This part closes the top of a drone's 12 kg lithium battery and carries the handle it is lifted by; 30,000 are needed a year. From the middle of the case's rim, with y aft, the rim measures 294 mm across the aircraft by 152 mm outside, plus a head 112 mm wide that reaches to y = 150, with 2.5 mm walls all round and screw posts at x = ±138, y = ±60; the handle is screwed on from below at x = ±70, over 12 mm sealing washers, a 16 mm push button sits at y = 50, and a spring catch on the aircraft hooks over the rear edge 18.8 mm above the rim. A jerk on the handle can reach 350 N, and rain and hose water must stay out.

Cells sit below, so the plastic is flame-retardant PC-ABS, and the complex outline calls for a moulding. The catch sets the height: the lid is 18 mm tall and leaves the hook 0.8 mm.

A tongue 4 mm deep runs all round, 0.3 mm inside the case's wall, and is bedded in sealant. That follows the outline's corners more surely than a loose gasket. Mouldings 294 mm long vary by about ±0.25 mm, so lid and case can differ by 0.5 mm. At 0.1 mm a side the tongue would have 0.2 mm in all and could jam; at 0.3 mm it has 0.6 mm. The sides lean in by 8°, so water runs off and the catch slides over.

The handle's pull lands on a roof only 2.5 mm thick. Ribs 1.8 mm thick pass 8 mm to each side of both handle screws and run across the lid to its long walls, so that 175 N a screw doesn't bulge the roof. Four screws join lid and case. Their heads sit in wells that go down to 2.5 mm above the rim, so short screws do and the wells prop the roof. But the wells hold water, and their screws enter the case inside the tongue's seal, so the tongue can't stop a leak there. The top of each post therefore gets a ring of the same sealant before the lid goes on, and the screws are driven while it is wet. The button has a plain 16.2 mm hole.

The part in CadQuery (millimetres):

```python
"""Battery lid. The case's rim lies at z = 70."""

from math import radians, tan
import cadquery as cq

BOTH = (1, -1)
DRAFT = 1
SEAT_DRAFT = 0.6  # on the ribs
BLEND, RIB_BLEND = 1.25, 0.6  # inside corners of mouldings, between walls and at the roots of ribs


def lean(height, angle=DRAFT):
    return height * tan(radians(angle))


def corners(x, y):
    return [(x, y), (-x, y), (-x, -y), (x, -y)]


def outline(points, radius):
    wire = cq.Wire.makePolygon([cq.Vector(x, y, 0) for x, y in points], close=True)
    return cq.Workplane("XY").newObject([wire.fillet2D(radius, wire.Vertices())]).toPending()


def shrunk(sketch, by):
    return sketch.offset2D(-by) if by else sketch


def pad(sketch, z0, z1, draft=DRAFT, edge=0):
    """Extrudes a sketch from z0 to z1; it narrows by the draft on its way, and ends in an edge of that radius."""
    solid = sketch.extrude(abs(z1 - z0), taper=draft)
    if edge:
        solid = solid.faces(">Z").edges().fillet(edge)
    return (solid if z1 > z0 else solid.mirror("XY")).translate((0, 0, z0))


def pegs(spots, d, z0, z1, edge=0):
    """Round bosses or cored holes, d across at z0, with an edge of that radius at z1 below."""
    high = z0 - z1
    peg = cq.Workplane(
        obj=cq.Solid.makeCone(d / 2, d / 2 - lean(high), high, cq.Vector(0, 0, 0), cq.Vector(0, 0, -1))
    )
    if edge:
        peg = peg.faces("<Z").edges().fillet(edge)
    return (
        cq.Workplane("XY", origin=(0, 0, z0))
        .pushPoints(spots)
        .eachpoint(lambda loc: peg.val().moved(loc), True)
    )


SHELL = 2.5
PACK_T = 76
PACK_RIM = 70
PACK_TOP = 88
HEAD_HALF = 56
HEAD_END = 150
LEDGE_X = 147
PACK_SCREWS = corners(138, 60)
PACK_PLAN = [
    (LEDGE_X, -PACK_T),
    (LEDGE_X, PACK_T),
    (HEAD_HALF, PACK_T),
    (HEAD_HALF, HEAD_END),
    (-HEAD_HALF, HEAD_END),
    (-HEAD_HALF, PACK_T),
    (-LEDGE_X, PACK_T),
    (-LEDGE_X, -PACK_T),
]
HANDLE_X = 70
BUTTON_AT = (0, 50)


def lid_body(inset):
    return pad(shrunk(outline(PACK_PLAN, 8), inset), PACK_RIM, PACK_TOP - inset, 8, edge=SHELL + 0.5 - inset)


roof = PACK_TOP - SHELL

# beside the handle's screws, and the wells of the lid's own
rib_spots = [(side * (HANDLE_X + offset), 0) for side in BOTH for offset in (-8, 8)]
ribs = (
    cq.Workplane("XY", origin=(0, 0, roof))
    .box(320, 180, SHELL, centered=(True, True, False))
    .union(pad(cq.Workplane("XY").pushPoints(rib_spots).rect(1.8, 2 * PACK_T), roof, PACK_RIM + 2, SEAT_DRAFT))
    .union(pegs(PACK_SCREWS, 13, roof, PACK_RIM))
    .edges(cq.selectors.BoxSelector((-150, -80, roof - 0.1), (150, 80, roof + 0.1)))
    .fillet(RIB_BLEND)
    .intersect(lid_body(0.8))
)

lid = (
    lid_body(0)
    # a tongue all round is bedded in sealant, with room for what both mouldings vary
    .union(pad(shrunk(outline(PACK_PLAN, 8), SHELL + 0.3), PACK_RIM, PACK_RIM - 4))
    .cut(pad(shrunk(outline(PACK_PLAN, 8), SHELL + 1.5), PACK_RIM - 4, roof, 2, edge=BLEND))
    .union(ribs)
    .cut(pegs(PACK_SCREWS, 9.8, PACK_TOP, PACK_RIM + SHELL, edge=RIB_BLEND))
    .cut(pegs(PACK_SCREWS, 4.7, PACK_RIM + SHELL, PACK_RIM))  # sealed by a ring of sealant on each post
    .cut(pegs([(side * HANDLE_X, 0) for side in BOTH], 4.7, PACK_TOP, roof))
    .cut(pegs([BUTTON_AT], 16.2, PACK_TOP, roof))
)

result = lid
```
